A strip of signal lights shines through the black rear panel of a vehicle and needs a clear cover that also holds its circuit board. The panel's opening is upright, 18 × 100 mm with 3 mm corners, in a wall 3.5 thick; measured from the opening's middle, the outer skin curves round the vehicle's rear left corner at a radius of about 160 mm, faces 27° to the left of straight back, where the board faces, leans 3° and kinks to 16° at 33 mm up, and the board's front face stands upright about 25 mm behind the skin, with two 3.2 mm holes 84 apart. It is glued in from behind and must lie flush, to shed dust and knocks; 500 a year.

Flush on a skin that curves and kinks means a moulded part, and polycarbonate stands knocks while staying clear. The pane repeats the panel's surface, kink included, and fills the opening with 0.2 to 0.4 mm of play all round.

Behind the panel a flange reaches about 3 mm past the opening on every side. It gives the glue its area, with 0.05 mm left for the glue line, and stops the pane at the right depth. The pane is hollowed from behind to 2 mm, so it does not sink as it cools, except over the two bosses described below: their walls are over 2 mm thick at the root, where about 1.2 mm would leave no mark, so a shallow dimple can show there. Before the mould is cut, the pane should be thinned to 1.4 mm at each boss's foot, by a groove 0.6 mm deep round it and a pilot hole that runs 0.6 mm into the pane: the largest ball that fits into the plastic there then shrinks from about 2.6 to 2.3 mm, close to the 2.2 mm of a 1.2 mm wall.

Two bosses, 5.8 mm in diameter at their ends, run back to the board at the 84 mm pitch. Their 2.3 mm pilot holes take thread-forming screws, so the board needs no bracket. Bosses, pilots and edges all have draft along the same direction, square to the board, and the mould opens that way without slides.

The model, in CadQuery:

```python
"""Rear window left. x points to the vehicle's rear, z up; the origin is on the floor at the vehicle's middle.
The opening's middle lies at y = -225, z = 144, and the board's front face at x = 373."""

import math
import cadquery as cq

HALF_W = 320
CHAMFER_ANGLE, END_ANGLE = 65, 20  # the directions that the faces look in
COVER_PLAN = (HALF_W, 410, 457, 60, 165, 595)  # distance of side, chamfer and end from the centre; radius of kink, corner and bow
BAND_TOP = 67
BAND_T = 4
WALL = 3.5
COVER_IN = BAND_T - WALL  # the skin starts this far inside the plan outline
DRAFT, KNEE_Z, LEAN = 3, 177, 16
REAR_DECK = 216
REAR_LIGHT, REAR_LIGHT_X = (225, 144, 18, 100), 373
LIGHT_LAP, LIGHT_T, LIGHT_BOSS, LIGHT_PILOT, GLUE_LINE = 3, 2, 5.8, 2.3, 0.05
REAR_LIGHT_PITCH = 84


def sin(a):
    return math.sin(math.radians(a))


def cos(a):
    return math.cos(math.radians(a))


def tan(a):
    return math.tan(math.radians(a))


def polar(r, a):
    return cq.Vector(r * cos(a), r * sin(a), 0)


def plan_corners(inset, plan):
    """Corners of one end of the outline, from the vehicle's left side round the rear to its right."""
    faces = [(90, plan[0]), (CHAMFER_ANGLE, plan[1]), (END_ANGLE, plan[2]), (-END_ANGLE, plan[2])]
    left = [(((p - inset) * sin(b) - (q - inset) * sin(a)) / sin(b - a), ((q - inset) * cos(a) - (p - inset) * cos(b)) / sin(b - a))
            for (a, p), (b, q) in zip(faces, faces[1:])]
    return [(x, -y) for x, y in left[:2]] + left[::-1]


def plan_bends(inset, plan):
    """Each bend of one end: where it starts, its middle and where it ends."""
    heads = [0, 90 - CHAMFER_ANGLE, 90 - END_ANGLE, 90 + END_ANGLE, 90 + CHAMFER_ANGLE, 180]
    bends = []
    for (x, y), r, a, b in zip(plan_corners(inset, plan), (*plan[3:], plan[4], plan[3]), heads, heads[1:]):
        r = r - inset
        start = cq.Vector(x, y, 0) - polar(r * tan((b - a) / 2), a)
        centre = start + polar(r, a + 90)
        bends.append((start, centre + polar(r, (a + b) / 2 - 90), centre + polar(r, b - 90)))
    return bends


def end_outline(z, inset, from_x, plan=COVER_PLAN):
    """The closed outline of one end at height z, from x = from_x to the rear."""
    line = cq.Workplane("XY", origin=(0, 0, z)).moveTo(from_x, inset - plan[0])
    for start, middle, end in plan_bends(inset, plan):
        line = line.lineTo(start.x, start.y).threePointArc((middle.x, middle.y), (end.x, end.y))
    return line.lineTo(from_x, plan[0] - inset).close().val()


def wall_inset(z, depth=0):
    """How far inside the plan outline the surface lies at height z, depth under the skin."""
    return COVER_IN + max((z - BAND_TOP) * tan(DRAFT) + depth / cos(DRAFT), (KNEE_Z - BAND_TOP) * tan(DRAFT) + (z - KNEE_Z) * tan(LEAN) + depth / cos(LEAN))


SKIRT_Z, SKIRT_X = BAND_TOP - 12, -20  # the skin runs on past the trimmed edges


def hull(depth):
    """One end of the body up to the rear deck, depth under the skin."""
    knee = KNEE_Z - depth * (1 / cos(LEAN) - 1 / cos(DRAFT)) / (tan(LEAN) - tan(DRAFT))
    levels = [SKIRT_Z, knee, REAR_DECK - depth]
    outlines = [end_outline(z, wall_inset(z, depth), SKIRT_X) for z in levels]
    return cq.Workplane(obj=cq.Solid.makeLoft(outlines, True))


REAR_LIGHT_AT = cq.Plane(origin=(REAR_LIGHT_X, *REAR_LIGHT[:2]), xDir=(0, 0, 1), normal=(1, 0, 0))


def rear_window_bar(grow, r=3):
    """A window's outline, drawn out from its board with draft; the flange's widens outward."""
    grow = grow - 0.15
    length, width = REAR_LIGHT[3], REAR_LIGHT[2]
    sections = []
    for z in (-5, 40):
        more = grow + math.copysign(tan(0.6), grow - 1) * (z - 5)
        section = cq.Sketch().rect(length + 2 * more, width + 2 * more).vertices().fillet(r + more).reset()
        sections.append(section.moved(cq.Location((0, 0, z))))
    return cq.Workplane(REAR_LIGHT_AT).placeSketch(*sections).loft(ruled=True)


def make_rear_window_right():
    """A clear pane flush with the panel, with a flange behind it and two bosses that reach back to its board."""
    boss = cq.Solid.makeCone(LIGHT_BOSS / 2, LIGHT_BOSS / 2 + 0.35, 35).cut(
        cq.Solid.makeCone(LIGHT_PILOT / 2, LIGHT_PILOT / 2 - 0.35, 35)
    )
    bosses = (
        cq.Workplane(REAR_LIGHT_AT)
        .rarray(REAR_LIGHT_PITCH, 1, 2, 1)
        .eachpoint(lambda loc: boss.moved(loc), True)
    )
    inside = hull(WALL + GLUE_LINE)
    pane = rear_window_bar(0).intersect(hull(0)).cut(inside)
    flange = rear_window_bar(LIGHT_LAP).intersect(inside).cut(hull(WALL + LIGHT_T))
    hollow = rear_window_bar(-LIGHT_T).intersect(hull(LIGHT_T))
    return pane.union(flange).cut(hollow).union(hull(LIGHT_T / 2).intersect(bosses))


result = make_rear_window_right().mirror("XZ")
```
